A rubber stop lies on the rear face of a cylinder's piston and must not come off as the piston moves away from the cover. This small piece keeps it there. From that rear face, along the axis:

- The stop has a web 1.5 mm thick round a 9.6 mm hole; behind the web it opens to a 15 mm bore and ends at 4 mm.
- The rod's M6 thread passes through the middle. An M6 nut, 10 mm across flats, clamps this piece and the piston to the rod.
- The piston's own bore is 7 mm.
- The nut's rear face may stand at most 8 mm from the datum; the nut is 5.2 mm high.
- The stop's rubber needs room to bulge inward.
- The front end knock pulls through the nut with 2.8 kN.
- 1,200 a year, in dry air.

The nut must clamp metal, not rubber. A hub 10 mm across and 1.5 mm long therefore passes through the stop's web and bears on the piston. The web's 9.6 mm hole is slightly stretched on it.

A lip 13 mm across and 1 mm thick covers the edge of the web. It leaves 1 mm all round to the 15 mm bore for the rubber to bulge. The piece is 2.5 mm long in all, which puts the nut's rear face at 7.7 mm.

The hub bears on about 31 mm² of the piston, so the 2.8 kN knock gives some 90 MPa, which 6061 takes. The 6.2 mm bore clears the thread.

A stepped washer like this is turned and parted from bar in one chucking.

The part in CadQuery (millimetres):

```python
"""Bumper retainer."""

import cadquery as cq

EDGE = 0.3  # broken edges and the mouths of holes
ROD_D = 10
RETAINER_D, RETAINER_T, RETAINER_BORE = 13, 1, 6.2
BUMPER_WEB = 1.5


r, hub, bore, length = RETAINER_D / 2, ROD_D / 2, RETAINER_BORE / 2, BUMPER_WEB + RETAINER_T
retainer = (
    cq.Workplane("XY")
    .polyline([(EDGE, bore), (0, bore + EDGE), (0, hub - EDGE), (EDGE, hub), (BUMPER_WEB, hub), (BUMPER_WEB, r), (length, r), (length, bore)])
    .close()
    .revolve(360, (0, 0, 0), (1, 0, 0))
)

result = retainer
```
